The service socket on a relay's front needs a closure that keeps out dust and splashes, opens with a gloved finger and cannot be lost.
Datum: the front surface, at the socket's centre.
- The socket lies at the bottom of a round well, 13.8 mm across at the mouth, 13.6 mm at the floor and 6.9 mm deep.
- A 3 mm hole through the 2.2 mm front wall, 16.4 mm above the well's centre, is free for retaining the closure. Behind the wall there is 13 mm of clear depth.
- The printed film on the front has holes of 14.4 mm round the well and 3.8 mm round the small hole; both must be covered.
- The closure must swing clear of the well while a lead is plugged in.
- Fitted from the front, without tools behind. The board that closes the clear depth goes in later, so fingers can reach the back of the wall.
- Air up to 55 °C. 20,000 a year.

Lid, strap and anchor are one piece of silicone, which stays flexible and lets undercuts strip from a compression mould.

A hollow skirt, 14 mm across and 3 mm deep, plugs the well with 0.1 mm of squeeze a side at the mouth. Its wall is 1.2 mm, and its end is chamfered to find the hole. The 16 mm lid laps the film's 14.4 mm hole by 0.8 mm all round. One corner of the lid runs out into a tab with 0.8 mm of room beneath for a nail or a glove's edge; opening it in thick gloves is to be tested.

The strap, 3.2 mm wide and 1 mm thick at its crown, arches 3.4 mm off the surface. That gives it the length to fold back when the lid is open.

The anchor's 3.2 mm stem fills the 3 mm hole. Behind the wall a barb of 3.9 mm holds it. A thin tail, reaching 12 mm behind the wall, is threaded through first and pulled, so the barb follows. When the barb jams in the mouth of the hole, 9 mm of tail stands out behind the wall for fingers to hold; a tail of 7.5 mm would leave only 4.5 mm, too short to pull without a tool. The tail ends 1 mm short of the board. A 5.5 mm disc covers the film's small hole.

The model, in build123d:

```python
"""USB cap."""

from build123d import *

FRONT = 115.9
FACE_IN = 113.7
ANCHOR_UP = 16.4
CAP_D, CAP_T, ANCHOR_D, ANCHOR_T, STRAP_W = 16, 1.8, 5.5, 0.8, 3.2
STRAP_CROWN = (13.6, 2.4)
WELL_D = 13.8
STEM_D = 3
CAP_SQUEEZE = 0.1  # a side, on skirt and stem
SKIRT_H, TAB_R, NAIL_GAP, ANCHOR_BARB, PULL_TAIL = 3, 2, 0.8, (3.9, 2), (1.6, 12)
ON = (Align.CENTER, Align.CENTER, Align.MIN)
UNDER = (Align.CENTER, Align.CENTER, Align.MAX)
CUT = Mode.SUBTRACT


def rects(w, h, z, at=((0, 0),), r=0):
    with BuildSketch(Plane.XY.offset(z)) as sketch:
        with Locations(*at):
            RectangleRounded(w, h, r) if r else Rectangle(w, h)
    return sketch.sketch


def strap_arch(rise):
    """Side outline of the cap's strap: its underside, or with rise = 1 its back."""
    crown = (STRAP_CROWN[0], STRAP_CROWN[1] + rise)
    foot, end = (CAP_D / 2 + 0.4 - 1.7 * rise, 0), (ANCHOR_UP - 0.2 + rise, 0.3)
    with BuildSketch(Plane.YZ) as arch:
        with BuildLine():
            TangentArc(crown, foot, tangent=(-1, 0))
            TangentArc(crown, end, tangent=(1, 0))
            Polyline(end, (end[0], 0), foot)
        make_face()
    return arch.sketch


def nail_room():
    """The gap under the cap's lift tab."""
    with BuildPart() as room:
        extrude(rects(CAP_D, CAP_D, 0, [(CAP_D / 2 + 1, -CAP_D / 2 - 1)]), NAIL_GAP)
        Hole(CAP_D / 2)
    return room.part


with BuildPart() as cap:
    extrude(strap_arch(1), STRAP_W / 2, both=True)
    extrude(strap_arch(0), STRAP_W / 2, both=True, mode=CUT)
    with BuildPart() as lid:
        with BuildSketch() as outline:
            Circle(CAP_D / 2)
            Rectangle(CAP_D / 2, CAP_D / 2, align=(Align.MIN, Align.MAX))  # lift tab
            fillet(outline.vertices().sort_by_distance((CAP_D, -CAP_D))[0], TAB_R)
        extrude(amount=CAP_T)
        fillet(lid.edges().group_by(Axis.Z)[-1], 0.4)
        add(nail_room(), mode=CUT)
    with BuildPart() as skirt:
        Cylinder(WELL_D / 2 + CAP_SQUEEZE, SKIRT_H, align=UNDER)
        chamfer(skirt.edges().sort_by(Axis.Z)[0], 0.6)
        Cylinder(WELL_D / 2 - 1.1, SKIRT_H, align=UNDER, mode=CUT)
    with Locations((0, ANCHOR_UP)):
        Cylinder(ANCHOR_D / 2, ANCHOR_T, align=ON)
        Cylinder(STEM_D / 2 + CAP_SQUEEZE, FRONT - FACE_IN, align=UNDER)
    with Locations((0, ANCHOR_UP, FACE_IN - FRONT)):  # the barb is drawn through the bezel by its tail
        Cone(PULL_TAIL[0] / 2, ANCHOR_BARB[0] / 2, ANCHOR_BARB[1], align=UNDER)
        Cylinder(PULL_TAIL[0] / 2, PULL_TAIL[1], align=UNDER)

result = cap.part
```
